A drone's arms are sawn rectangular tubes with wires inside. Each end needs a part that keeps the wires off the sawn edge.

Requirements, measured from the tube's axis:
- Tube: 20 × 28 mm outside, 18 × 26 mm inside, outer corners 2.5 mm.
- Wires: a pair of 3 mm in each of two opposite corners, centred 6 mm to the side and 5.2 and 8.8 mm up or down, and one of 1.4 mm in each of the other two, 6 mm to the side and 6 mm up or down. None may be pinched.
- At one end a 6 mm sleeve crosses the tube, its axis 8 mm from the sawn edge.
- At assembly a close collar, 20.3 × 28.3 mm inside with a 0.5 mm chamfer in its mouth, slides on over the tube's end with the part already in place. The part should guide it.
- At one end sealant is poured round the wires, and the part has to hold it.
- Vibration, and damp at the outer end.
- 800 a year.

The wires reach 7.5 mm sideways and 10.3 mm up from the axis, so little room is left for a wall inside an 18 × 26 tube. I print the bush in PA12, which is smooth enough for insulation and needs no tool for this thin rectangular ring.

The spigot is 17.4 × 25.4 mm and goes 4 mm into the tube, 1 mm short of the sleeve, with 0.3 mm all round for adhesive. Its 0.8 mm wall leaves a bore of 15.8 × 23.8, clear of every wire, and a straight-sided ring for the sealant to grip.

A lip 1 mm thick covers the sawn edge. It measures 19.4 × 27.4, so it stays 0.3 mm inside the tube's outer faces and cannot catch the collar. A 0.6 mm chamfer on its outer edge guides the collar on. The tube's own edge then stands 0.3 mm further out, within the 0.5 mm chamfer in the collar's mouth.

CAD program (build123d, mm):

```python
"""Arm bush. It keeps the wires off the tube's sawn end, which lies on z = 0, and leads the arm into the leg's collar."""

from build123d import *

BOND = 0.3  # glue line between spigot and tube
ARM_W, ARM_H, ARM_WALL, ARM_R = 20, 28, 1, 2.5
ARM_BUSH_WALL, ARM_BUSH_L, ARM_BUSH_LIP, ARM_BUSH_LEAD = 0.8, 4, 1, 0.6
CUT = Mode.SUBTRACT


def card(length, width, r=0.0, x=0.0, y=0.0):
    """A rectangle, with round corners if r is given."""
    with BuildSketch() as s, Locations((x, y)):
        RectangleRounded(length, width, r) if r else Rectangle(length, width)
    return s.sketch


ARM_BUSH = ARM_W - 2 * (ARM_WALL + BOND), ARM_H - 2 * (ARM_WALL + BOND)


def arm_bush_bore():
    return card(*(size - 2 * ARM_BUSH_WALL for size in ARM_BUSH), 0.5)


w, h = ARM_BUSH
with BuildPart() as p:
    extrude(card(w + 2 * ARM_WALL, h + 2 * ARM_WALL, ARM_R), ARM_BUSH_LIP)
    chamfer(p.faces().sort_by(Axis.Z)[-1].edges(), ARM_BUSH_LEAD)
    extrude(card(w, h, ARM_R - ARM_WALL), -ARM_BUSH_L)
    extrude(arm_bush_bore(), ARM_BUSH_L, both=True, mode=CUT)

result = p.part
```
